- Closes one end of a grooming table's steel base and carries two levelling feet out beyond the base's sides.
- Datum: the middle of the part. Two lengthwise rails, 30 mm wide and 50 mm high, butt against its inner side, centred 220 mm either side of the datum.
- The feet stand 310 mm either side. Each has an M10 stem that must pass up through the part to a hand knob above. It turns in a nut on the underside, located by a 12.4 mm collar.
- Worst load: 1,400 N up on one foot, with a heavy dog over that corner.
- Nothing may reach more than 340 mm from the datum, because of doorways.
- Wet floors, hair and disinfectant.
- 3,000 a year.

The foot pushes up 75 mm outside the rail's outer face, so this is a short cantilever. I use the rails' own outside size, 30 x 50 mm, in S235 tube with a 1.5 mm wall, so that all faces weld flush. Bending is 1,400 x 75 / 3,000 mm³ = 35 MPa, so a thicker wall would only add mass.

The tube is sawn square at 660 mm. That leaves 20 mm beyond each foot's centre, room for the nut and its weld, and stays inside the 340 mm limit with a plug in each end.

One 12.5 mm hole is drilled through both walls at each foot. The lower wall centres the nut's collar, and the upper one clears the M10 stem by 1.25 mm all round. Powder coat goes on after welding, with the nuts' threads masked. It hardly reaches the inside, and water runs in round the stems through the upper holes. Without a drain the nuts and plugs would hold it there to rust the 1.5 mm wall, so a 6 mm hole at mid-length, through the lower wall only, lets it out. It is drilled before coating.

The part in CadQuery (millimetres):

```python
"""End tube."""

import cadquery as cq

TUBE_W, TUBE_H = 30, 50
BASE_WALL = 1.5
BASE_W = 660
FOOT_Y = 310
FOOT_NUT = (10, 17, 8, 12.5, 1.15)
DRAIN_D = 6  # lets out water that runs in round the stems


def tube(w, h, wall, length):
    """Rectangular tube along x, w wide and h high."""
    outer = cq.Workplane("XY").box(length, w, h).edges("|X").fillet(2 * wall)
    inner = (
        cq.Workplane("XY")
        .box(length, w - 2 * wall, h - 2 * wall)
        .edges("|X")
        .fillet(wall)
    )
    return outer.cut(inner)


result = (
    tube(TUBE_W, TUBE_H, BASE_WALL, BASE_W)
    .faces(">Z")
    .workplane(origin=(0, 0, 0))
    .pushPoints([(-FOOT_Y, 0), (FOOT_Y, 0)])
    .hole(FOOT_NUT[3])
    .faces("<Z")
    .workplane(origin=(0, 0, 0))
    .hole(DRAIN_D, 2 * BASE_WALL)  # lower wall only
)
```
